- Lower cover for the 500 mm middle leg of an enclosed 800 A busway section with two square elbows.
- Datum: the leg's centre, x along it, y across, z = 0 on the face toward the bars.
- Two channels land on z = 0. Their flanges end at y = ±44 and have 6.2 mm holes: at x = -220, -160, -40 and 160 on y = -35, and at x = -160, -40, 160 and 220 on y = 35.
- The leg covers meet it along the lines x = y ± 250 and continue its section. There, hangers grip rims 128 mm wide over all, 26 mm out from z = 0, with an inward bead 1.5 mm wide and 3 mm high.
- A short circuit pushes each channel outward with 31 kN/m, half of it borne by the top cover.
- Without a label, a fitter must know the y = -64 edge from the other.
- Indoors, IP54; it carries earth current.
- 1,000 a year. Six cover lengths per busway section can share a profile.

The cover is a tie between two channels that a short circuit drives apart. Its half of 31 kN/m is 15.5 N/mm, which averages only 5 MPa over the 3 mm floor. The bolts see more: one that takes a whole 200 mm pitch carries 31 x 200 / 2 = 3.1 kN. The eight 6.2 mm holes are therefore drilled together with the channels', so that the bolts share the load.

Six lengths in each of 1,000 sections pay for an extrusion die. Aluminium 6063-T6 extrudes well, welds, carries earth current and, unlike steel, adds no magnetic loss beside the phases.

Both ends are sawn at 45° for welding to the leg covers, and the two sharp tips are rounded to 3 mm, which leaves the piece 626 mm long.

The y = -64 edge has a lip 9 mm deep and the other one of 2 mm, so the phase order shows in the metal itself. A rib on each side stands 2 mm outside the flange, which leaves room for scatter in the welded channels.

CAD program (CadQuery, mm):

```python
"""Bottom middle cover."""

import math
import cadquery as cq

OFFSET = 500
WIDTH = 128
HEIGHT = 114
WALL = 3
CORNER = OFFSET / 2
TRAY = 23  # depth inside the rims
BEAD_OUT, BEAD_HIGH = 1.5, 3  # along the rims, for hanger clamps
ROOT_CHAMFER = 2.5
LEFT_LIP, RIGHT_LIP = 9, 2
LEFT_RIB, RIGHT_RIB = 8, 3
RIB_AT, RIB_TIP, RIB_ROOT = 46, 2.5, 4
PROFILE_R = 0.5
CORNER_R = 3  # outside the elbows
COVER_HIGH = WALL + TRAY
BOLT_HOLE = 6.2  # covers and flanges are drilled together before coating, clamped on a steel dummy of the stack
BOLT_ROW = 35  # both covers have the same pattern
CORNER_BOLT = 30
FIRST_BOLT = 90
MIDDLE_BOLT = -40
MIDDLE_HOLES = [(x, side * BOLT_ROW) for side in (1, -1)
                for x in (MIDDLE_BOLT, FIRST_BOLT - CORNER, CORNER - FIRST_BOLT, side * (CORNER_BOLT - CORNER))]


def cover_outline(lip):
    """The extrusion's corners as (y, z); lip is the sign of y on the side of the deep lip."""
    edge, rim = WIDTH / 2, WIDTH / 2 - WALL
    bead = rim - BEAD_OUT
    tray = [(edge, COVER_HIGH), (bead, COVER_HIGH), (bead, COVER_HIGH - BEAD_HIGH), (rim, COVER_HIGH - BEAD_HIGH),
            (rim, WALL + ROOT_CHAMFER), (rim - ROOT_CHAMFER, WALL)]
    left = [(RIB_AT, 0), (RIB_AT, -LEFT_RIB), (RIB_AT + RIB_TIP, -LEFT_RIB), (RIB_AT + RIB_ROOT, 0), (rim, 0),
            (rim, BEAD_HIGH - LEFT_LIP), (bead, BEAD_HIGH - LEFT_LIP), (bead, -LEFT_LIP), (edge, -LEFT_LIP)]
    right = [(RIB_AT, 0), (RIB_AT, -RIGHT_RIB), (RIB_AT + RIB_ROOT, -RIGHT_RIB), (RIB_AT + RIB_ROOT, 0), (rim, 0),
             (rim, -RIGHT_LIP), (edge, -RIGHT_LIP)]
    return [(lip * y, z) for y, z in left + tray + [(-y, z) for y, z in reversed(right + tray)]][::lip]


def cover_profile(lip):
    outline = cover_outline(lip)
    return cq.Sketch().polygon(outline + outline[:1]).vertices().fillet(PROFILE_R).reset()


def mitre_tips(hand):
    """The two sharp corners of a middle cover's plan."""
    return [(end * (CORNER + WIDTH / 2), -end * hand * WIDTH / 2) for end in (1, -1)]


def tip_centre(x, y):
    return x - math.copysign(CORNER_R, x), y - math.copysign(CORNER_R, y)


def cover(lip, plan, tips, holes):
    """A length of the extrusion, sawn to the plan, rounded at the mitres' tips and drilled."""
    length = cq.Workplane("YZ").placeSketch(cover_profile(lip)).extrude(OFFSET, both=True)
    sawn = cq.Workplane("XY").polyline(plan).close().extrude(HEIGHT, both=True)
    below = cq.Workplane("XY", origin=(0, 0, -LEFT_LIP))
    rounds = below.pushPoints([tip_centre(*tip) for tip in tips]).circle(CORNER_R).extrude(HEIGHT)
    corners = below.pushPoints(tips).rect(2 * CORNER_R, 2 * CORNER_R).extrude(HEIGHT).cut(rounds)
    return (
        length.intersect(sawn)
        .cut(corners)
        .copyWorkplane(cq.Workplane("XY", origin=(0, 0, COVER_HIGH)))
        .pushPoints(holes)
        .hole(BOLT_HOLE)
    )


lip = -1

half = WIDTH / 2
plan = [(lip * half - CORNER, -half), (lip * half + CORNER, -half), (CORNER - lip * half, half), (-CORNER - lip * half, half)]

result = cover(lip, plan, mitre_tips(lip), [(x, lip * y) for x, y in MIDDLE_HOLES])
```
